A drone's ground unit carries its tether spool on the top wall of its case. Design that wall. Datum: middle of the case's upper front edge, x right, y back; mm.

- It fits behind a 1.5 front sheet whose sides are 287 apart inside, with 4 bend radii. Side screws (M3) come in at y = 32, 11 below the top.
- A rear ledge, 1.5 below the top, runs from y = 134 to the case's back at y = 154. It has M3 nuts at x = −120, 0 and 120, y = 143.
- Left spool support: M3 at (−1, 17) and (−1, 69). Its 40-wide motor bracket and belt pass down between x = −13 and 12, centred on y = 43.
- Right support: M3 at (117, 17) and (117, 69), adjustable by 0.6 every way. Its 10 × 7 lead duct is centred at (119.5, 43), the 10 along y.
- Plug block: M3 at (−52, 10) and (−26, 10). Grommets for 11 holes at (−68, 10) and (−39, 10).
- The line may snatch with 20 N at the spool's axis, 41 above.
- 150 a year.

Everything that stands on this wall is screwed from below, so a flat sheet with holes does the job. I use 1.5 mm aluminium 5052, laser-cut and powder-coated.

At each side a tab 28 mm wide and 18 mm deep folds down and takes a pressed-in nut for the side screw. Reliefs 2 mm wide beside each tab keep the fold from tearing the wall. The tabs meet the front sheet's sides, while the rest stays 0.2 mm clear and slides in.

Screw holes are 3.4 mm, except the right support's pair. Those are 4.2 mm, which lets a 3 mm screw move 0.6 mm every way, so the support can be lined up with the shaft before it is tightened. The duct's opening, 11.2 × 8.2 mm, allows the same movement.

The belt opening is 25 × 41 mm. It leaves 3.8 mm of metal to the nearest screw hole.

The part in CadQuery (millimetres):

```python
"""Case top. Carries the spool, the winch and the plug block, which are fitted and tried on the bench.

The origin is the middle of the case's lower front edge: x right, y up, z forward. The wall's upper face is at y = 134.
The frame ON_TOP has the brief's datum: x right, y back, and z up from that face.
"""

import math
import cadquery as cq

M3_CLEAR = 3.4
CLINCH_HOLE = 4.2  # self-clinching and broaching nuts and standoffs M3
GROUND_LEAN = 30
CASE_W, CASE_H, CHIN = 290, 134, 32
HEEL_L = 172  # the underside, from the chin to the upright back
SHEET = 1.5
PANEL_BEND = 4
TRAY_BEND = 1.5
CASE_GAP = 0.2
TAB_H = 18
TAB_BOLT = 11
RELIEF = 2
TOP_TAB = (18, 46)
LEDGE_BOLTS = (-120, 0, 120)
DOCK_BOLTS = (-52, -26)
GROMMET_X = (-68, -39)
GROMMET_HOLE = 11
PLUG_AT = (-68, -10)
SPOOL_AT = (175, -43)
LEFT_CHEEK = (-14, 12)
RIGHT_CHEEK = (111, 123)
CHEEK_BOLT = 26
CHEEK_FLOAT = 0.6
RING_WAY = (10, 7)
TONGUE_W = 40
SIDES = (-1, 1)
LEAN_SIN, LEAN_COS = math.sin(math.radians(GROUND_LEAN)), math.cos(math.radians(GROUND_LEAN))
HEEL_END = (HEEL_L * LEAN_SIN, -CHIN - HEEL_L * LEAN_COS)
BACK_H = (CASE_H - SHEET - HEEL_END[0]) / LEAN_COS
BACK_TOP = (CASE_H - SHEET, HEEL_END[1] + BACK_H * LEAN_SIN)
CASE_INSIDE = CASE_W / 2 - SHEET
COVER_BOLTS = [(x, -BACK_TOP[1] - TAB_BOLT) for x in LEDGE_BOLTS]
GROMMETS = [(x, -PLUG_AT[1]) for x in GROMMET_X]
CHEEK_BOLTS = [(s * CHEEK_BOLT, sum(span) / 2) for span in (LEFT_CHEEK, RIGHT_CHEEK) for s in SIDES]
TOP_BOLTS = [(z, x - SPOOL_AT[1]) for x, z in CHEEK_BOLTS] + [(x, -PLUG_AT[1]) for x in DOCK_BOLTS]

ON_TOP = cq.Plane(origin=(0, CASE_H, 0), xDir=(1, 0, 0), normal=(0, 1, 0))


def top_openings():
    """In the case's top wall: (x, z, length along x, length along z) for the belt and for the slip ring's leads."""
    return [((LEFT_CHEEK[0] + 1 + LEFT_CHEEK[1]) / 2, SPOOL_AT[1], LEFT_CHEEK[1] - LEFT_CHEEK[0] - 1, TONGUE_W + 1),
            (RIGHT_CHEEK[1] - RING_WAY[1] / 2, SPOOL_AT[1], RING_WAY[1] + 2 * CHEEK_FLOAT, RING_WAY[0] + 2 * CHEEK_FLOAT)]


def side_tabs(span):
    """Tabs folded down into the case for the front panel's screws, at both ends of the top wall."""
    outer = TRAY_BEND + SHEET
    return (
        cq.Workplane("XY", origin=(0, CASE_H, -span[1]))
        .moveTo(CASE_INSIDE - outer - RELIEF, 0)
        .lineTo(CASE_INSIDE - outer, 0)
        .tangentArcPoint((outer, -outer))
        .lineTo(CASE_INSIDE, -TAB_H)
        .lineTo(CASE_INSIDE - SHEET, -TAB_H)
        .lineTo(CASE_INSIDE - SHEET, -outer)
        .tangentArcPoint((-TRAY_BEND, TRAY_BEND))
        .lineTo(CASE_INSIDE - outer - RELIEF, -SHEET)
        .close()
        .extrude(span[1] - span[0])
        .mirror("YZ", union=True)
    )


# The wall, trimmed to the case's width, and its front edge to the front panel's bends
front, back = SHEET, -BACK_TOP[1] - SHEET
top = (
    cq.Workplane(ON_TOP)
    .moveTo(0, (front + back) / 2)
    .rect(2 * (CASE_INSIDE - CASE_GAP), back - front)
    .extrude(-SHEET)
    .edges("|Y and >Z")
    .fillet(PANEL_BEND + 0.5)
)

# Room for the side tabs and their bend reliefs
notch = CASE_W / 2 - CASE_INSIDE + TRAY_BEND + SHEET + RELIEF
top = (
    top.pushPoints([(s * CASE_W / 2, sum(TOP_TAB) / 2) for s in SIDES])
    .rect(2 * notch, TOP_TAB[1] - TOP_TAB[0] + 2 * RELIEF)
    .cutBlind(-SHEET)
)

top = (
    top.pushPoints(TOP_BOLTS + COVER_BOLTS).hole(M3_CLEAR)
    .pushPoints(TOP_BOLTS[2:4]).hole(3 + 2 * CHEEK_FLOAT)  # the right cheek is set to the shaft before it is tightened
    .pushPoints(GROMMETS).hole(GROMMET_HOLE)
)
for x, z, along, across in top_openings():
    top = top.pushPoints([(x, -z)]).rect(along, across).cutBlind(-SHEET)

side_bolts = (
    cq.Workplane("YZ", origin=(0, CASE_H - TAB_BOLT, -sum(TOP_TAB) / 2))
    .circle(CLINCH_HOLE / 2)
    .extrude(CASE_W / 2, both=True)
)
top = top.union(side_tabs(TOP_TAB)).cut(side_bolts)

result = top
```
